Two aerials, up to 260 mm tall, stand on the deck of an outdoor robot, each with an M12 x 1 stud 10 mm long under a shoulder up to 16 mm across, and this part joins one of them to the deck. The deck is 6 mm thick there and has a 10 mm hole for the 2.5 mm aerial lead, with three M3 threads on a 25 mm circle round it. A rubber grommet closes the hole round the lead, and its lip stands 1.5 mm out of the deck, 11 mm across. Branches and door frames may pull at the tip with 20 N, rain must not reach the hull, and 200 a year are wanted.

A round part with one thread down its middle is lathe work, so it is turned from 6061 bar and tapped M12 x 1 right through. The stud fills the upper 10 mm of the 16 mm height, and the lead leaves below it, where 6 mm are left for the grommet's soft lip.

The foot is 33 mm across and 11 mm high, with three 3.4 mm holes on the 25 mm circle. Above it a neck of 18 mm gives the aerial's shoulder a full seat, and clears the 5.5 mm screw heads by 0.75 mm.

The pull at the tip gives about 20 N × 0.275 m = 5.5 Nm at the deck. Tipping over the edge of the foot, the most loaded M3 screw takes about 150 N, which is little for it. The flat underside takes liquid gasket against the deck. Rain could also run down the M12 thread, and past the screws, whose threads go right through the deck. So the aerial's shoulder is bedded in the same gasket, and the screws have a sealing coat on their threads.

The part in build123d (millimetres):

```python
"""Aerial base."""

import math
from build123d import *

AERIAL_BOLTS = 25
AERIAL_BASE_H = 16
Z = Vector(0, 0, 1)
UNDER = (Align.CENTER, Align.CENTER, Align.MAX)
CUT = Mode.SUBTRACT
CLEARANCE = {2.5: 2.9, 3: 3.4, 4: 4.5, 5: 5.5, 6: 6.6, 8: 9}


def facing(point, way):
    return Plane(origin=point, z_dir=way).location


def polar(r, degrees):
    return (r * math.cos(math.radians(degrees)), r * math.sin(math.radians(degrees)))


def circle_of(d, count, start=0, about=(0, 0)):
    return [(about[0] + x, about[1] + y) for x, y in (polar(d / 2, start + 360 * k / count) for k in range(count))]


def at_z(z, spots):
    return [(a, b, z) for a, b in spots]


def contour(profile):
    """A lathe profile of (diameter, z, corner) as runs of (radius, z): two points a line, three an arc. A corner is a chamfer, or a radius if negative."""
    profile = [p for p, before in zip(profile, profile[-1:] + profile) if p[:2] != before[:2]]
    points, turns = [Vector(p[0] / 2, p[1]) for p in profile], []
    for k, p in enumerate(points):
        size = profile[k][2] if len(profile[k]) > 2 else 0
        a, b = (points[k - 1] - p).normalized(), (points[(k + 1) % len(points)] - p).normalized()
        half = math.radians(a.get_angle(b)) / 2
        if size < 0:
            reach = -size / math.tan(half)
            turns.append([p + a * reach, p + (a + b).normalized() * (size - size / math.sin(half)), p + b * reach])
        else:
            turns.append([p + a * size, p + b * size] if size else [p])
    runs = []
    for turn, after in zip(turns, turns[1:] + turns[:1]):
        runs += [turn] * (len(turn) > 1) + [[turn[-1], after[0]]] * ((turn[-1] - after[0]).length > 1e-6)
    return [[(p.X, p.Y) for p in run] for run in runs]


def turned(profile, mode=Mode.ADD, plane=Plane.XZ):
    with BuildSketch(plane) as section:
        with BuildLine():
            for run in contour(profile):
                ThreePointArc(*run) if len(run) == 3 else Line(*run)
        make_face()
    revolve(section.sketch, Axis(plane.origin, plane.y_dir), mode=mode)


def holes(points, way, d, depth, lead=0):
    """Holes that start at the points, in a face that looks toward way; lead: a chamfer at the mouth."""
    with Locations(*[facing(p, way) for p in points]):
        Cylinder(d / 2, depth, align=UNDER, mode=CUT)
        if lead:
            Cone(d / 2, d / 2 + lead, lead, align=UNDER, mode=CUT)


AERIAL_BASE = [(12, 0), (33, 0, 0.5), (33, 11, 0.5), (18, 11), (18, AERIAL_BASE_H, 0.5), (12, AERIAL_BASE_H)]

with BuildPart() as base:
    turned(AERIAL_BASE)
    holes(at_z(11, circle_of(AERIAL_BOLTS, 3)), Z, CLEARANCE[3], 11)

result = base.part
```
